Two actuators raise a scissor mast by pushing on a 16 mm pin above one of its aluminium frames. This part holds one end of the pin. From the frame's lower pivot, measured along the frame and square to it, the pin is at 165 and 67 mm, and the frame's top face is 20 mm up. A window in that face runs from 62 to 320 mm and reaches 60 mm either side of the centreline; cross members lie under the face at 22 to 62 and 321 to 361 mm. The actuator's eye ends 59 mm from the centreline and a retaining ring starts at 65.2 mm. The push reaches 3 kN and always lifts the pin, leaning off square from about 48 degrees toward the lower end to 45 degrees toward the upper. 40 a year, outdoors.

Because the push swings from one end of the frame toward the other, the cheek needs a long foot on both sides of the pin. It is a flat 5 mm plate of 5052, laser-cut and welded to the frame.

The foot runs from 10 to 361 mm, past the whole window, so the lift reaches both cross members and not just the thin strip beside the opening. The plate stands from 60 to 65 mm off the centreline: on solid metal at the window's edge, 1 mm from the eye and just inside the retaining ring.

Around the pin the outline rises to a rounded peak, then falls to a low tail over the far cross member. The pin presses with 3,000 / (16 x 5) = 38 MPa, which suits this alloy.

The hole is reamed after welding, in line with the other cheeks, since weld heat would pull a finished bore out of line. A hole cut at the finished 16 mm would leave the reamer nothing to cut, so the laser cuts it at 15 mm, which leaves 0.5 mm all round to be opened up and reamed once the cheeks are welded. The inner cheeks' designer is asked for the same 15 mm hole, as one pass reams them all.

The model, in build123d:

```python
"""Outer cheek. Bridges the window from one cross member to the other, and bears the pin's end; two inner cheeks, nearer the centreline, only guide the actuators' eyes."""

import math
from collections import defaultdict
from build123d import *

UP = (0, 0, 1)
EDGE_BREAK = 0.3  # on long pieces, which are brushed; small ones are tumbled
NOTCH_EDGE = 10  # shorter edges are not picked
RELIEF_REACH = 6  # only for folded sheets; idle on this flat plate
LADDER_WEB = 20
RUNG = (40, 16)
RUNG_Y = (42, 341)
SHAFT_D = 16
PILOT_D = SHAFT_D - 1  # the laser's hole, opened up and reamed to SHAFT_D after welding
ROD_PIN = (165, 67)
CHEEK_T = 5


def outline(*points):
    """A face through corners (x, y), (x, y, radius) or (x, y, -chamfer)."""
    spans = []
    for before, here, after in zip(points[-1:] + points[:-1], points, points[1:] + points[:1]):
        p, size = Vector(here[:2]), here[2] if len(here) > 2 else 0
        u, v = (Vector(before[:2]) - p).normalized(), (Vector(after[:2]) - p).normalized()
        half = math.radians(u.get_angle(v)) / 2
        back = size / math.tan(half) if size > 0 else -size
        crown = p + (u + v).normalized() * (size / math.sin(half) - size) if size > 0 else None
        spans.append((p + u * back, crown, p + v * back))
    edges = []
    for (start, crown, end), following in zip(spans, spans[1:] + spans[:1]):
        if (end - start).length > 1e-6:
            edges.append(Edge.make_line(start, end) if crown is None else Edge.make_three_point_arc(start, crown, end))
        if (following[0] - end).length > 1e-6:
            edges.append(Edge.make_line(end, following[0]))
    face = Face(Wire(edges))
    return face if face.normal_at().Z > 0 else Face(Wire([e.reversed() for e in edges[::-1]]))


def break_edges(sheet, size, shortest=NOTCH_EDGE, eye=0):
    """Chamfers the cut edges on both faces of the sheet being built; of its round holes, only those of the eye's diameter. Size 0 leaves it as the laser does."""
    if not size:
        return
    faces, sides, edges = sheet.faces(), defaultdict(list), []
    for face in faces:
        for edge in face.edges():
            sides[edge].append(face)
    largest = max(face.area for face in faces)
    skin = [face for face in faces if face.area > 0.9 * largest]
    for face in skin:
        for edge in face.edges():
            other = next(side for side in sides[edge] if side != face)
            if face.normal_at(edge @ 0.5).dot(other.normal_at(edge @ 0.5)) > 0.999:
                if other not in skin:
                    skin.append(other)
            elif edge.length > shortest and (not edge.is_closed or abs(edge.length - math.pi * eye) < 0.01):
                edges.append(edge)
    cramped = [edge @ 0.5 for edge in edges if edge.length < size]  # none on this flat plate
    chamfer([edge for edge in edges if all((edge @ 0.5 - spot).length > RELIEF_REACH for spot in cramped)], size)


def actuator_cheek(*tail, edge=0):
    """Lies in XY with the frame's lower pivot at the origin, X along the frame and Y square to it; its thickness, z = 0 to 5, stands 60 to 65 off the centreline."""
    y, z = ROD_PIN
    with BuildPart() as cheek:
        extrude(outline((10, LADDER_WEB), *tail, (y + 14, z + 30, 18), (10, LADDER_WEB + 8, 4)), CHEEK_T, UP)
        with Locations(ROD_PIN):
            Hole(PILOT_D / 2)
        break_edges(cheek, edge)
    return cheek.part


edge = EDGE_BREAK

end = RUNG_Y[1] + RUNG[0] / 2

result = actuator_cheek((end, LADDER_WEB), (end, LADDER_WEB + 8, 4), (ROD_PIN[0] + 40, LADDER_WEB + 26, 20), edge=edge)
```
